Four spacers hold a fan's inlet ring at a set distance under its motor plate, in the blower of a mist collector. The faces they join are 141 mm apart. Each end is fixed by an M6 × 12 screw, through the 2 mm ring below and the 3 mm plate above. The spacers stand 159 mm from the shaft's axis, around a wheel of 280 mm diameter at 3,450 rpm that must have at least 10 mm of air to them. A sponge seal pushes the ring up with some 40 N per spacer. The air is nearly clean but may carry oil. At 1,200 pieces a year they should need little work.

The load is small, so ease of making and fitting decides. Hexagon bar, 10 mm across flats, needs only sawing, drilling and tapping, and its flats take a spanner while the screws are tightened. Free-cutting steel 11SMnPb30 suits the tapping, and zinc plate protects it.

The length is 141 mm with square ends, because the four posts together set how level the ring hangs under the wheel.

Both ends are tapped M6 to 13 mm, in a 5 mm hole 15 mm deep. The screws enter 10 mm through the ring and 9 mm through the plate, so neither bottoms, and both hold over at least one and a half diameters. Around the thread 2 mm of steel is left at the flats.

Across corners the bar measures 11.5 mm. That leaves 159 − 140 − 5.8 = 13 mm to the wheel.

The model, in OpenSCAD:

```openscad
// Cone post.

$fn = 96;

T2 = 2;
T3 = 3;
FAN_DECK_Z = 785;
CONE_H = 32;
CONE_GAP = 8;
POST_FLATS = 10;
POST_THREAD = 13;
SHROUD_H = 20;
EYE_LAP = 5;
BLADE_H = 70;
HUB_L = 34;
HUB_FLANGE_T = 8;
SHAFT_L = 52;
CONE_Z = FAN_DECK_Z + T2 + CONE_GAP;
BLADE_Z = CONE_Z + CONE_H - EYE_LAP + SHROUD_H;
DISC_Z = BLADE_Z + BLADE_H;
HUB_Z = DISC_Z + T3 + HUB_FLANGE_T - HUB_L;
MOTOR_Z = HUB_Z + SHAFT_L;
POST_L = MOTOR_Z - T3 - CONE_Z - T2;
eps = 0.01;

// Blind hole from z = 0 down
module hole(d, depth) {
    translate([0, 0, -depth])
        cylinder(d = d, h = depth + eps);
}

module threaded_end() {
    hole(6, POST_THREAD);  // M6
    hole(5, POST_THREAD + 2);
}

difference() {
    cylinder(r = POST_FLATS / 2 / cos(30), h = POST_L, $fn = 6);
    rotate([180, 0, 0]) threaded_end();
    translate([0, 0, POST_L]) threaded_end();
}
```
